When a robot's display is tilted past level, two arms on its back must land on something solid at the rear edge of the load shelf. The arms are at x ±85.5 to ±87 from the robot's middle. They touch 5 mm ahead of the shelf's rear edge, and the end of travel is right when they stop 1.5 mm above the shelf's top. A hand lifting the screen can press each with about 40 N. The shelf has M2.5 threads at x ±60, 4 mm ahead of its rear edge. Uprights at x ±89 to ±92 have notches there that leave 2 mm above the shelf, over the rearmost 9 mm. 100 a year.

The arms stop 1.5 mm above the shelf, so a flat strip of 1.5 mm sheet gives the right end angle with nothing to adjust. It is 8 mm wide and lies flush with the shelf's rear edge, so the arms land 5 mm in from that edge with 3 mm of strip ahead of them. It also fits the 9 mm depth of the notches.

The strip is one piece, 198 mm long. Its ends pass through the notches with 0.5 mm to spare above and stand out 7 mm beyond the uprights. The arms therefore land only 2 mm from where an upright supports the shelf, and 40 N hardly bends it.

It is laser-cut from 6061-T6. Two 2.9 mm holes take the M2.5 screws. A strip this thin is too limp for the tumbler, so its edges are brushed, and the corners are rounded to 1.5 mm.

The model, in CadQuery:

```python
"""Shelf stop. Strip along the shelf's rear edge, whose ends stand out through the uprights' notches.

The origin lies on the floor amid the robot's wheels, with y to the front and z up: the shelf's rear edge is at y = -66 and its top at z = 203.
"""

import cadquery as cq

SIDES = (-1, 1)
CLEAR = {2: 2.4, 2.2: 2.5, 2.5: 2.9, 3: 3.4, 4: 4.5}
SHELF_T, SHELF_Z, SHELF_Y, SHELF_HALF = 1.5, 201.5, (-66, 165), (97, 120)
STOP_W, STOP_T = 8, 1.5

STOP_SCREWS = [(s * 60, 0) for s in SIDES]

stop = (
    cq.Workplane("XY", origin=(0, SHELF_Y[0] + STOP_W / 2, SHELF_Z + SHELF_T))
    .rect(2 * SHELF_HALF[0] + 4, STOP_W)
    .extrude(STOP_T)
    .edges("|Z")
    .fillet(1.5)
    .pushPoints(STOP_SCREWS)
    .circle(CLEAR[2.5] / 2)
    .cutThruAll()
)

result = stop
```
